- Spins the incoming air of a compressed air filter, so that water is thrown onto the bowl's wall.
- Datum: the upper face of the filter holder's flange, 30 mm across, on which this part stands.
- Holder: passes through the centre, 24.3 mm diameter at the flange, 24.0 mm at the top.
- Body: a flat hub face 13 mm above the datum, out to 14.4 mm radius. The part is clamped between flange and hub with about 600 N.
- Bowl: surrounds it with a bore of 19.7 mm radius and is pulled off downward past it.
- Flow: from above, 3,500 l/min of free air at 10 bar, which is 5.3 l/s as compressed.
- Wet air with mineral oil, 5 to 50 °C.
- 60,000 a year.

Twelve vanes at 45° turn the flow. Between them lie about 270 mm² square to the stream, and the gap between their tips and the bowl adds about 85 mm², so 5.3 l/s passes at about 15 m/s. Between the vanes, 11 m/s of that is sideways, which at 17 mm radius throws drops outward at over 600 g. The quarter of the air that takes the gap spins less.

Moulded POM resists water and oil. Each vane is 4.5 mm high and covers 6.2 mm in plan, while the pitch at the hub is 7.6 mm. The vanes therefore never overlap, and a plain two-part mould forms them without slides. The price is a narrow straight path between neighbours, through which some air passes with less spin.

The hub is a 13 mm high sleeve that fills the space between flange and body, so the clamp force runs through it and not the vanes. Its bore clears the holder by about 0.15 mm. The vanes end at 19 mm radius, 0.7 mm short of the bowl, which can slide off past them.

The model, in OpenSCAD:

```openscad
// Swirl disc.

$fn = 96;

DRAFT = 0.6;
HOLDER_D = 24;
SWIRL_H = 13;
SWIRL_HUB_R = 14.5;
SWIRL_R = 19;
VANES = 12;
VANE_H = 4.5;
VANE_T = 1.7;

function lean(length, angle = DRAFT) = length * tan(angle);

// An outline of (radius, height) revolved about z.
module turned(points) {
    rotate_extrude()
        polygon(points);
}

module vane() {
    translate([SWIRL_HUB_R - 1.5, 0, 0])
        rotate([90, 0, 90])
            linear_extrude(height = SWIRL_R - SWIRL_HUB_R + 2)
                polygon([
                    [-VANE_T / 2, 0],
                    [VANE_T / 2, 0],
                    [VANE_H + VANE_T / 2, VANE_H],
                    [VANE_H - VANE_T / 2, VANE_H]
                ]);
}

module disc() {
    intersection() {
        union() {
            turned([
                [HOLDER_D / 2 + 0.3, 0],
                [SWIRL_HUB_R, 0],
                [SWIRL_HUB_R - lean(SWIRL_H), SWIRL_H],
                [HOLDER_D / 2 + 0.15, SWIRL_H]
            ]);
            for (i = [0 : VANES - 1])
                rotate([0, 0, i * 360 / VANES])
                    vane();
        }
        cylinder(r1 = SWIRL_R, r2 = SWIRL_R - lean(SWIRL_H), h = SWIRL_H);
    }
}

disc();
```
